800,000 of these short links are needed a year, eight for each walking toy. One end swings by some 40° on a fixed journal, 4.5 mm across and 3.3 mm long between a post and a collar. The other end, 17 mm away in the same layer, holds the elbow of a connecting rod, which offers a 3.2 mm stud with two 1.8 mm lugs; these stand 1.65 mm off its axis, in line with the rod, and begin 3.3 mm above the rod's face. As the toy walks, the link stays 39 to 80° out of line with the rod. The load is 12 N along the link when the leg is held in mid-stride and the motor stalls. The link is used on both sides of the toy, in mirrored positions, and a child fits it without tools or grease.

The two ends ask for different eyes. On the journal I use a plain 4.75 mm bore in an 8.8 mm boss, which leaves 2 mm of wall. At the elbow, a 7.4 mm boss has a 3.45 mm hole with two notches, so the stud's lugs pass through and lock when the link is turned.

Both eyes are 2.8 mm thick, which leaves 0.5 mm of end play on the journal. They lie in one layer, so the link is only pulled and pushed. Beside the elbow hole, 12 N acts on (7.4 − 3.45) × 2.8 = 11 mm², about 1 MPa. A straight blade of 5.8 by 2 mm is ample.

I make it symmetrical about its middle plane. One injection mould in ABS then serves both sides of the toy, and a child can't fit the link the wrong way up. The parting lies on that plane, without slides.

The part in OpenSCAD (millimetres):

```openscad
// Lower rocker. Pivot eye at the origin, elbow eye at the far end.

$fn = 96;

DRAFT = 1;
PLAY = 0.25;  // in moulded pivots, across and along
LEAD = 0.3;  // lead-in chamfers
EDGE = 0.3;  // rounded edges
LOWER_L = 17;
BLADE_T = 2;
EYE_T = 2.8;
LOWER_W = 5.8;
EYE_D = 7.4;
BIG_EYE_D = 8.8;
STUD_D = 3.2;
LUG_D = 1.8;
LUG_AT = 1.65;
JOURNAL_D = 4.5;
eps = 0.01;

module lug_circles(diameter) {
    for (side = [-1, 1])
        translate([side * LUG_AT, 0])
            circle(d = diameter);
}

module keyhole() {
    circle(d = STUD_D + PLAY);
    lug_circles(LUG_D + PLAY);
}

// A cross-section, widest at mid-height, with drafted sides and rounded edges.
module section(width, thickness) {
    h = thickness / 2;
    base = width / 2;
    top = base - h * tan(DRAFT);
    offset(r = EDGE) offset(delta = -EDGE)
        polygon([[base, 0], [top, h], [-top, h], [-base, 0], [-top, -h], [top, -h]]);
}

// A drafted slab about z = 0, with rounded edges, along x.
module slab(length, width, thickness) {
    rotate([90, 0, 90])
        linear_extrude(length)
            section(width, thickness);
}

// A drafted disc about z = 0.
module boss(diameter, thickness = EYE_T) {
    rotate_extrude()
        intersection() {
            section(diameter, thickness);
            translate([0, -thickness])
                square([diameter, 2 * thickness]);
        }
}

// A straight through bore about z = 0, with a lead-in at each end.
module mouths(diameter, thickness) {
    r = diameter / 2;
    h = thickness / 2;
    rotate_extrude()
        polygon([
            [0, -h - eps], [r + LEAD, -h - eps], [r + LEAD, -h], [r, -h + LEAD],
            [r, h - LEAD], [r + LEAD, h], [r + LEAD, h + eps], [0, h + eps]
        ]);
}

difference() {
    union() {
        slab(LOWER_L, LOWER_W, BLADE_T);
        boss(BIG_EYE_D);
        translate([LOWER_L, 0, 0])
            boss(EYE_D);
    }
    mouths(JOURNAL_D + PLAY, EYE_T);
    translate([LOWER_L, 0, -EYE_T])
        linear_extrude(2 * EYE_T)
            keyhole();
}
```
